- Closes the rear of a robot joint's drive and holds its driver board. 4,500 a year.
- Datum: the drive's axis and the housing's rear face.
- Housing: 57 mm outside, 47.2 mm bore, four M2.5 threads on a 51 mm circle at 45°, 135°, 225° and 315°.
- Board: 44 mm across, its rear face 2.9 mm behind the datum, with M2 screws at radius 19.5 mm at 45°, 135° and 270°. The power chip's heat must leave through these points.
- The bus cable leaves sideways at 0°. The motor's plug, at 90°, is pushed in from behind after the cover is on.
- On two thirds of the drives, the next piece seats 7 mm behind the datum, on a 25.95 mm spigot 1.2 mm long. On all of them a cable passes through the middle.
- On a third of the drives, a 5 mm stop pin at radius 24 mm, at 270°, reaches 2.5 mm in and needs backing against blows.
- Indoors, dripping water. The drives without a next piece stand rear down inside the robot's base.

The cover has to be a lid, a heat path and a spacer in 7 mm of length. Aluminium 6061 conducts the heat, and a round piece is quickest to turn; the pocket and windows are then milled.

Three posts, 5 mm wide, run in from the wall under the board's screws. They carry the heat outward and give the M2 threads 4.1 mm of length. A 47.15 mm spigot centres the cover in the housing.

The floor is 1.5 mm thick with a 26 mm opening. A 16 mm wide keyhole at 90° lets the motor's plug in from behind, while the outer wall there stays closed. Only the bus gets a window through the wall, 15 mm wide, and silicone closes it round the cable. The next piece covers the keyhole, or the base shields it from drips.

The stop pin's seat is 5.1 mm across and 2.8 mm deep. It lies at the root of the post at 270°, so there is solid metal around it. Pocket corners have a 2.6 mm radius to suit the cutter.

CAD program (CadQuery, mm):

```python
"""Large cover. z runs forward along the drive's axis; the housing's rear face, the datum, lies at z = -40, and the cover's own rear at z = -47."""

import math
import cadquery as cq

SLIP = 0.05
EDGE = 0.3
POST_SCREW_D = 2
TIE_CLEAR_D = 2.7
BARREL_R = 28.5
HOUSING_L = 40
COVER_L = 7
MOTOR_R = 23.6
BOARD_Z = -42.9
POST_R = 19.5
POST_W = 5
POST_TIP_R = 14.5
POST_ANGLES = (45, 135, 270)
COVER_BORE_R, LEDGE_R, FLOOR_T, OPENING_R, SPIGOT_L = 22.3, 21.7, 1.5, 13, 0.8
WINDOW_W, WINDOW_L, KEYHOLE_W, KEYHOLE_R, POCKET_CORNER = 15, 4.5, 16, 24.5, 2.6
TIE_R, TIE_ANGLES = 25.5, (45, 135, 225, 315)
BUS_R = 25.7
CHANNEL_R = 27
PLATE_T = 5
REST_PIN_D = 5
REST_PIN_L = 10
REST_PIN_OUT = 2.5
REST_PIN_R = 24
REST_PIN_AT = 90


def polar(r, degrees):
    return r * math.cos(math.radians(degrees)), r * math.sin(math.radians(degrees))


def cover_profile():
    front, rear, spigot = -HOUSING_L, -HOUSING_L - COVER_L, MOTOR_R - SLIP / 2
    top = front + SPIGOT_L
    return [(COVER_BORE_R, top), (COVER_BORE_R, BOARD_Z), (OPENING_R, BOARD_Z), (OPENING_R, rear), (BARREL_R - EDGE, rear),
            (BARREL_R, rear + EDGE),
            (BARREL_R, front - EDGE), (BARREL_R - EDGE, front), (spigot, front), (spigot, top - EDGE), (spigot - EDGE, top)]


def notch(outer, angle, width, z, height):
    """A milled pocket along a radius, from the axis outwards."""
    return (
        cq.Workplane("XY", origin=(0, 0, z))
        .center(outer / 2, 0)
        .rect(outer, width)
        .extrude(height)
        .edges("|Z")
        .fillet(POCKET_CORNER)
        .rotate((0, 0, 0), (0, 0, 1), angle)
    )


def ledge_pocket():
    """The room behind the driver board, around the three posts."""
    floor, beyond = -HOUSING_L - COVER_L + FLOOR_T, BARREL_R + 5
    depth = BOARD_Z - floor
    # the seam of the cylinder lies within the first post
    pocket = (
        cq.Workplane("XY", origin=(0, 0, floor))
        .circle(LEDGE_R)
        .extrude(depth)
        .rotate((0, 0, 0), (0, 0, 1), POST_ANGLES[0])
    )
    for angle in POST_ANGLES:
        pocket = pocket.cut(
            cq.Workplane("XY", origin=(0, 0, floor))
            .pushPoints([polar((POST_TIP_R + beyond) / 2, angle)])
            .slot2D(beyond - POST_TIP_R, POST_W, angle)
            .extrude(depth)
        )
    return (
        pocket.edges("|Z")
        .filter(lambda e: math.hypot(e.Center().x, e.Center().y) > POST_R)
        .fillet(POCKET_CORNER)
    )


def cover():
    """The drive's rear cover. Three posts carry the driver board and take its heat; the motor is plugged in through the keyhole.
    The window on +x passes the bus."""
    rear, beyond = -HOUSING_L - COVER_L, BARREL_R + 5
    return (
        cq.Workplane("XZ")
        .polyline(cover_profile())
        .close()
        .revolve(360, (0, 0, 0), (0, 1, 0))
        .cut(ledge_pocket())
        # the ways of the phase leads and of the bus
        .cut(notch(CHANNEL_R - 0.2, 90, KEYHOLE_W, rear + FLOOR_T, COVER_L))
        .cut(notch(BUS_R, 0, WINDOW_W, rear + FLOOR_T, COVER_L))
        .cut(notch(KEYHOLE_R, 90, KEYHOLE_W, rear, FLOOR_T))
        .cut(notch(beyond, 0, WINDOW_W, -HOUSING_L - WINDOW_L, COVER_L))
        .copyWorkplane(cq.Workplane("XY"))
        .pushPoints([polar(POST_R, a) for a in POST_ANGLES])
        .hole(POST_SCREW_D)
        .copyWorkplane(cq.Workplane("XY"))
        .pushPoints([polar(TIE_R, a) for a in TIE_ANGLES])
        .hole(TIE_CLEAR_D)
    )


rest_pin_seat = (
    cq.Workplane("XY", origin=(*polar(REST_PIN_R, -REST_PIN_AT), -HOUSING_L - COVER_L))
    .circle((REST_PIN_D + 0.1) / 2)
    .extrude(REST_PIN_L - REST_PIN_OUT - PLATE_T + EDGE)
)

result = cover().cut(rest_pin_seat)
```
